The cover shields a live, wet blotting cell and carries the plug pins that close its circuit. Datum: cell centre, bench at z 0, in mm.

- Base: rim 340 × 220 outside, 10 deeper in the middle; deck at z 58, where the cover lands; shoulder at z 47.
- Four 4 mm pins with M3 studs at (±160.5, ±35), shoulders at z 71. Each end's pair is joined by a 1 mm plate: x 142.4 to 170.4, y ±41.1, open outward within y ±21.9 from x 150.1.
- The base's thumb blocks rise between them to z 82: x 153 to 169.4, y ±18.3. Thumbs must reach them while fingers lift the cover with up to 45 N.
- Inside: hand pads to z 79 at x ±87 to ±111, posts to z 77.
- A 12 mm test finger stays out until the pins have left their sockets, after 18 of lift.
- Gas and vapour must escape.
- Outside limit 410 × 270 × 100. 2,000 a year.

Four pins have to meet four sockets every time, so their places must come from one stable part: a PC-ABS moulding with 3 mm walls and 1° of draft.

The skirt reaches down to z 49, 9 mm below the deck. After 18 mm of lift only 9 mm is open under it, too little for the finger. Ribs land on the deck and set the height.

At each end a window 39 mm wide lets the thumb block through with nearly 2 mm to spare at the sides. A tab 3 mm thick sticks out below it to x 185. Thumb and fingers then work against each other, and the cover leaves straight.

A walled pocket holds each link plate, and bosses with brass M3 inserts take the pins. The ends are 84 mm high and the middle 88 mm. Six slots, about 2 × 10 mm, open in the step between them, where the mould can form them along its pull.

The part in CadQuery (millimetres):

```python
"""Cover."""

from math import radians, tan
import cadquery as cq

WALL, DRAFT = 3, 1
HALF_L, HALF_W, BAY, BAY_X = 175, 115, 5, 127.5  # the middle bay stands out from the two ends
DECK_Z = 58
SOCKET_X = 160.5
SOCKET_Y = 35
M3_INSERT_D = 4
INSERT_BOSS_D = 8.4
COVER_Z, EAVE_Z, END_Z, TOP_Z, ROOF_ANGLE = 49, 61, 84, 88, 42
WINDOW_X, WINDOW_Y, WINDOW_BEVEL = 152.5, 19.5, 2.5
TAB_X, TAB_ROOT_Y, TAB_TIP_Y = 185, 37, 31
POCKET_X = 140
POCKET_Y = 43.5
POCKET_WALL = 1.8
LINK_Z = 71.5
LINK_T = 1
LINK_GAP = 0.6
REST_X, REST_Y = 164, 106.5
VENT_YS, VENT_X, VENT_W, VENT_L = (-79, 0, 79), 125.5, 2.5, 11


def at_ends(shape):
    """A shape at the right end, and again at the left."""
    return shape.union(shape.rotate((0, 0, 0), (0, 0, 1), 180))


def lean(height):
    """How far a drafted wall leans over that height."""
    return height * tan(radians(DRAFT))


def oblong(x0, x1, y0, y1):
    return [(x0, y0), (x1, y0), (x1, y1), (x0, y1)]


def prism(outline, z0, z1, draft=DRAFT, corner=0):
    """An outline at z0, extruded up or down to z1 and narrowing on its way; its corners may be rounded."""
    sketch = cq.Sketch().polygon(outline + outline[:1])
    if corner:
        sketch = sketch.vertices().fillet(corner)
    p = cq.Workplane("XY").placeSketch(sketch).extrude(abs(z1 - z0), taper=draft)
    if z1 < z0:
        p = p.mirror("XY")
    return p.translate((0, 0, z0))


def peg(d, z0, z1, draft=DRAFT):
    """A round boss or core pin, d across at z0 and narrowing toward z1."""
    base, way, h = cq.Vector(0, 0, z0), cq.Vector(0, 0, 1 if z1 > z0 else -1), abs(z1 - z0)
    if draft:
        pin = cq.Solid.makeCone(d / 2, d / 2 - h * tan(radians(draft)), h, base, way)
    else:
        pin = cq.Solid.makeCylinder(d / 2, h, base, way)
    return cq.Workplane(obj=pin)


def lofted(*sections):
    """A ruled solid through (x, outline) sections."""
    wires = [cq.Wire.makePolygon([cq.Vector(x, y, z) for y, z in outline], close=True) for x, outline in sections]
    return cq.Workplane(obj=cq.Solid.makeLoft(wires, True))


def roof(inset):
    """The cover's body, with its raised middle; with an inset, the room inside it."""
    def section(half_w, top):
        y, top, eave = half_w - inset, top - inset, EAVE_Z - inset * tan(radians(45 - ROOF_ANGLE / 2))
        side = [(y, COVER_Z), (y - lean(eave - COVER_Z), eave), (y - lean(eave - COVER_Z) - (top - eave) / tan(radians(ROOF_ANGLE)), top)]
        return side + [(-u, v) for u, v in reversed(side)]

    end, middle, step = section(HALF_W, END_Z), section(HALF_W + BAY, TOP_Z), BAY_X - inset * tan(radians(22.5))
    rows = [(-TAB_X, end), (-step, end), (BAY - step, middle), (step - BAY, middle), (step, end), (TAB_X, end)]
    return (
        lofted(*rows)
        .intersect(prism(oblong(inset - HALF_L, HALF_L - inset, -HALF_L, HALF_L), COVER_Z, TOP_Z + 1))
        .edges("not <Z")
        .fillet(1)
    )


def cover_outside():
    side = [(HALF_L + 1, WINDOW_Y + 1 + WINDOW_BEVEL), (HALF_L - WINDOW_BEVEL, WINDOW_Y), (WINDOW_X, WINDOW_Y)]
    tab = prism([(HALF_L - 1, -TAB_ROOT_Y), (TAB_X, -TAB_TIP_Y), (TAB_X, TAB_TIP_Y), (HALF_L - 1, TAB_ROOT_Y)], COVER_Z, COVER_Z + WALL, corner=1)
    window = prism(side + [(x, -y) for x, y in reversed(side)], END_Z, LINK_Z, 0.5)  # thumb window, bevelled in the end wall
    return roof(0).union(at_ends(tab)).cut(at_ends(window))


def cover_inside():
    ceiling, pip_ys = END_Z - WALL, (WINDOW_Y + POCKET_WALL, POCKET_Y - POCKET_WALL)
    p = roof(WALL)
    # U-shaped pocket for the link, round the thumb window
    p = p.cut(at_ends(prism(oblong(POCKET_X, TAB_X, -POCKET_Y, POCKET_Y), ceiling, LINK_Z, 0.5, corner=2)))
    p = p.union(at_ends(prism(link_outline(-LINK_GAP), LINK_Z, ceiling, 0.5)))
    for y in (-SOCKET_Y, SOCKET_Y):
        p = p.cut(at_ends(peg(INSERT_BOSS_D, ceiling, LINK_Z + LINK_T).translate((SOCKET_X, y, 0))))
        p = p.union(at_ends(peg(M3_INSERT_D, LINK_Z, ceiling, 0).translate((SOCKET_X, y, 0))))
    for x, y in ((POCKET_X + POCKET_WALL, 0), *[(SOCKET_X, side * v) for side in (-1, 1) for v in pip_ys]):  # pips that centre the link
        p = p.cut(at_ends(peg(2 * LINK_GAP, ceiling, LINK_Z, 0.5).translate((x, y, 0))))
    for y0, y1 in ((-HALF_W, -REST_Y), (REST_Y, HALF_W)):  # ribs that land on the deck
        p = p.cut(at_ends(prism(oblong(REST_X - 1, REST_X + 1, y0, y1), DECK_Z + 10, DECK_Z, 0.5)))
    inner, outer = BAY_X - BAY - 1.5, VENT_X + VENT_W
    for y in VENT_YS:
        p = p.union(at_ends(prism([(inner, -VENT_L), (outer, -VENT_L / 2), (outer, VENT_L / 2), (inner, VENT_L)], ceiling - 1, END_Z - 0.5, 2).translate((0, y, 0))))
        p = p.union(at_ends(prism(oblong(VENT_X, outer - 0.3, 0.3 - VENT_L / 2, VENT_L / 2 - 0.3), ceiling, TOP_Z).translate((0, y, 0))))
    return p


def link_outline(inset=0):
    edge = POCKET_WALL + LINK_GAP + inset
    x0, x1, x2, y0, y2 = POCKET_X + edge, HALF_L - 2.2 - edge, WINDOW_X - edge, POCKET_Y - edge, WINDOW_Y + edge
    return [(x0, -y0), (x1, -y0), (x1, -y2), (x2, -y2), (x2, y2), (x1, y2), (x1, y0), (x0, y0)]


result = cover_outside().cut(cover_inside())
```
